An antenna has to stand level above the steel rim of a robot's body, and at the nose the same support holds a removable cover. Take the support's lower end as height 0 and the wall's inner face as depth 0. At the two front places the wall it is fixed to ends at height 16, and the cover continues above, held by M5 screws at heights 79 and 104. The third place, at the tail, has a full wall and no cover. The antenna's seat is at height 135; its M12 stud, 12 mm long, goes down at depth 50 and takes a 4 mm nut. The antenna weighs 25 g at most, but someone may lean on the cover with 100 N. At the front a battery slides past 30 mm beside the support's middle. 900 are needed a year.

A single bend does both jobs: an upright for the cover and a 65 mm arm for the antenna. I cut it from 5 mm S235 sheet, 24 mm wide, which keeps 18 mm from the passing battery.

The thickness comes from the cover. With 100 N at the upper screw, the upright bends over the wall's edge, 88 mm lower: 100 x 88 / (24 x 5² / 6) = 88 MPa. In 3 mm sheet it would be 244 MPa, above the yield of S235. Five millimetres also give the M5 screws one diameter of thread, so no nuts are needed behind the cover.

The arm's hole is 12.5 mm, and the antenna's nut closes it from below: 12 mm of stud less 5 of steel leaves 7 for a 4 mm nut. The bend has a 5 mm inside radius. The tail's post is the same piece, with its cover threads unused. The foot is plain, to be welded to the wall.

CAD program (CadQuery, mm):

```python
"""Cover post. An antenna stands on its arm; at the front the cover is screwed to its back. Its z points outward, and its y up from its lower end.

The constants' heights count from the floor, which lies 116 below the lower end of a front post.
"""

import cadquery as cq

COVER_TOP = 251
COVER_SCREW_Z = (195, 220)
POST_T, POST_W, POST_TOP, POST_ARM = 5, 24, COVER_TOP, 65  # the antennas stand above the steel rims, under the plastic hood
ANTENNA_IN = 50
ANTENNA_HOLE = 12.5
DECK_Z, DECK_T = 106, 10
DECK_TOP = DECK_Z + DECK_T


high = POST_TOP - DECK_TOP
side_view = [
    (0, 0),
    (0, high),
    (-POST_ARM, high),
    (-POST_ARM, high - POST_T),
    (-POST_T, high - POST_T),
    (-POST_T, 0),
]
post = (
    cq.Workplane("ZY")
    .polyline(side_view)
    .close()
    .extrude(POST_W / 2, both=True)
    .edges(cq.selectors.NearestToPointSelector((0, high, 0)))
    .fillet(2 * POST_T)
    .edges(cq.selectors.NearestToPointSelector((0, high - POST_T, -POST_T)))
    .fillet(POST_T)
    .copyWorkplane(cq.Workplane("XY"))
    .pushPoints([(0, z - DECK_TOP) for z in COVER_SCREW_Z])
    .hole(5, POST_T)
    .copyWorkplane(cq.Workplane("ZX", origin=(0, high, 0)))
    .pushPoints([(-ANTENNA_IN, 0)])
    .hole(ANTENNA_HOLE, POST_T)
)

result = post
```
